The status light of a drive bay sits at the back, and this part brings it to a window in the tray's front. Take x from the tray's centreline, y back from the front edge of its steel pan, z up from the floor, in mm. The LED faces forward at x = 52.9, y = 145 (±0.5), z = 12.2. The window is at x = 50.7, z = 16.7, measures 1.4 by 2.7, and its outer face is at y = -25.5. Between them runs a channel from x = 51.9 (pan wall) to 53.9 (cover). Standoffs of 3.2 diameter cross it at y = 76 and 139, z = 7.1, and drive screws of the same height need the space up to z = 10.2. The cover's upper lip is at z = 14.1 along the straight run. The pan wall offers a 1.7 hole at y = 4, z = 16.7. Yearly need: 100,000.

Clear polycarbonate from a polished mould carries the light in one piece, about 169 long. The section is 1.8 by 2.4, which leaves 0.1 on each side in the 2.0 channel and clears the drive screws below.

The pipe runs straight at z = 12.2, climbs 4.5 near the front, then turns inward by 2.2. Each bend has an inner radius of 8. In the taller plane a ray along the inside meets the outer wall at arcsin(8/10.4) = 50°, above polycarbonate's critical angle of 39°, so it stays in. The tip narrows to 1.1 to enter the window and ends 0.3 behind its face.

A 1.5 peg in the wall's hole fixes the front end lengthwise. At each standoff a rib, 1.5 wide, fills the height between standoff and cover lip with 0.1 at either end, so the pipe cannot sag or rise. The gate sits on the front rib, far from both end faces.

The model, in OpenSCAD:

```openscad
// Upper light pipe.

$fn = 96;

eps = 0.01;

PAN_T = 0.6;
PAN_IN = 51.3;
FILM_T = 0.15;
PAN_OUT = PAN_IN + PAN_T;
SIDE_Z = PAN_T + FILM_T + 6.35;
// thread, barrel and length of the side cover's standoffs
STANDOFF_YS = [76, 139];
STANDOFF = [2, 3.2, 2];
SHEET_R = 0.5;
PIPE_ROOM = 2;
COVER_YS = [-2.5, 144.5];
COVER_ZS = [1.2, 13.6, 24];
PIPE_W = 1.8;
PIPE_H = 2.4;
PIPE_TIP = 1.1;
PIPE_R = 8;
LAMP_X = 50.7;
LAMP_Z = 3.2;
UPPER_PIPE = [12.2, 14, LAMP_Z];  // run, climb, lamp
PIPE_END = COVER_YS[1] - 0.5;
PEG_Y = 4;
PEG_D = 1.5;
RIB = [1.5, 1.2];
HALF = 13.5;
RIGHT = 54.4;
FRONT = -25.5;
FACE = -15.5;
WALL = 1.5;
BEND_STEPS = 12;  // facets in each bend

function unit(v) = v / norm(v);

// The section of bent stock, from the corners of its middle line and the inner radius.
// The line turns right, then left by the same angle.
module strip(points, thickness, radius) {
    along = unit(points[1] - points[0]);
    side = [along.y, -along.x];
    turn = acos(along * unit(points[2] - points[1]));
    miter = side - along * tan(turn / 2);

    // centres of the two bends
    first = points[1] + miter * (radius + thickness / 2);
    second = points[2] - miter * (radius + thickness / 2);
    angles = [for (i = [0:BEND_STEPS]) turn * i / BEND_STEPS];
    outer = radius + thickness;

    right_edge = [
        points[0] + side * thickness / 2,
        for (a = angles) first + radius * (along * sin(a) - side * cos(a)),
        for (a = angles) second + outer * (along * sin(a - turn) + side * cos(a - turn)),
        points[3] + side * thickness / 2
    ];
    left_edge = [
        points[0] - side * thickness / 2,
        for (a = angles) first + outer * (along * sin(a) - side * cos(a)),
        for (a = angles) second + radius * (along * sin(a - turn) + side * cos(a - turn)),
        points[3] - side * thickness / 2
    ];
    polygon([
        each right_edge,
        for (i = [len(left_edge) - 1:-1:0]) left_edge[i]
    ]);
}

// The pipe's middle line from above: from the LED along the wall, then inward to the window.
PIPE_X = PAN_OUT + PIPE_ROOM / 2;
PIPE_PLAN = [
    [PIPE_X, PIPE_END],
    [PIPE_X, -3],
    [LAMP_X, FACE + 2],
    [LAMP_X, FRONT + WALL + 0.4]
];

module light_pipe(run, climb, lamp) {
    z = HALF + lamp;
    shoulder = PIPE_PLAN[3].y;

    intersection() {
        linear_extrude(2 * HALF)
            strip(PIPE_PLAN, PIPE_W, PIPE_R);
        translate([LAMP_X - PIPE_W, 0, 0])
            rotate([90, 0, 90])
                linear_extrude(RIGHT - LAMP_X + PIPE_W)
                    strip([[PIPE_END, run], [climb, run], [PEG_Y + 3, z], [FRONT, z]], PIPE_H, PIPE_R);
    }

    // tip
    translate([LAMP_X - PIPE_TIP / 2, FRONT + 0.3, z - PIPE_H / 2])
        cube([PIPE_TIP, shoulder - FRONT - 0.3 + eps, PIPE_H]);

    // peg
    translate([PAN_IN - 0.4, PEG_Y, z])
        rotate([0, 90, 0])
            cylinder(d = PEG_D, h = PAN_OUT + 0.5 - (PAN_IN - 0.4));

    // ribs that fit between a standoff and the cover's lip
    bottom = SIDE_Z + STANDOFF[1] / 2 + 0.1;
    top = COVER_ZS[1] + SHEET_R - 0.1;
    for (y = STANDOFF_YS)
        translate([PAN_OUT + 0.1, y - RIB[0] / 2, bottom])
            cube([RIB[1], RIB[0], top - bottom]);
}

light_pipe(UPPER_PIPE[0], UPPER_PIPE[1], UPPER_PIPE[2]);
```
